Three cables of 15 and 16 mm leave the inside of a robot's arm and must reach a ball swivel on the shoulder axis, so that they only twist when the arm swings. This part guides them. With zero on the shoulder axis, x along the arm toward the shoulder, y inward and z up, it starts at (−240, −282, −52) mm inside the arm. A 40 mm long saddle clamp for a 46 mm round holds it at (−76, −315, −52), along x. The clamp's teeth bite through paint and earth the part, as two of the cables carry 400 V.

The swivel grips a 46 mm round over 16 mm, and its end lies at (0, −414, 0), along y. Cables may not bend tighter than 45 mm. The swivel's hose can pull with 150 N, 60 mm beyond that end and 60 mm off the axis. The place is hot and sprayed; 300 a year.

The path turns in two planes within about 130 mm, and both ends must be 46 mm round. Bent tube would need straight lengths for the bending tool that aren't there, so I cast it in A356 round one sand core. The gate is cut off flush, and black paint is the only finish. On square edges at the ends of the bore, the twisting cables could chafe through, so both edges are ground to a 2 mm radius before painting.

The bore is 38 mm; three 16 mm cables side by side fill a circle of about 34.5 mm. That leaves a 4 mm wall, which sand casting can fill. Every bend has a 56 mm centre radius, so a 16 mm cable on the inside still keeps 45 mm.

The straights fall where the neighbours grip: about 61 mm at the clamp, and 16.7 mm at the mouth for the swivel's 16. The inner end slants into the arm by 16°.

From the clamp to the hose's pull is about 210 mm at most, so 150 N gives 31 N·m and about 6 MPa.

The model, in build123d:

```python
"""Shoulder bend."""

from build123d import *

def pipe(points, bend):
    """The centre line of a pipe through points, with one bend radius."""
    with BuildLine() as path:
        FilletPolyline(*points, radius=bend)
    return path.wire()


def hose(path, d, bore=0):
    with BuildPart() as body:
        with BuildSketch(Plane(path @ 0, z_dir=path % 0)):
            Circle(d / 2)
            if bore:
                Circle(bore / 2, mode=Mode.SUBTRACT)
        sweep(path=path)
    return body.solid()


PLATE = 4.76
CONDUIT = 46
CONDUIT_BORE = 38
CONDUIT_BEND = 56
BORE_EDGE = 2  # radius at both ends of the bore, ground before painting, so that the cables don't chafe
CLAMP_AXIS = 23
SHOULDER_BEND_Y = -287 - PLATE - CLAMP_AXIS
SHOULDER_MOUTH = -414
SHOULDER_BEND = [(-240, -282, -52), (-125, SHOULDER_BEND_Y, -52), (0, SHOULDER_BEND_Y, -52), (0, -377, 0), (0, SHOULDER_MOUTH, 0)]
points = SHOULDER_BEND

with BuildPart() as bend:
    add(hose(pipe(points, CONDUIT_BEND), CONDUIT, CONDUIT_BORE))
    ends = bend.faces().filter_by(GeomType.PLANE)
    fillet([edge for end in ends for wire in end.inner_wires() for edge in wire.edges()], BORE_EDGE)

result = bend.part
```
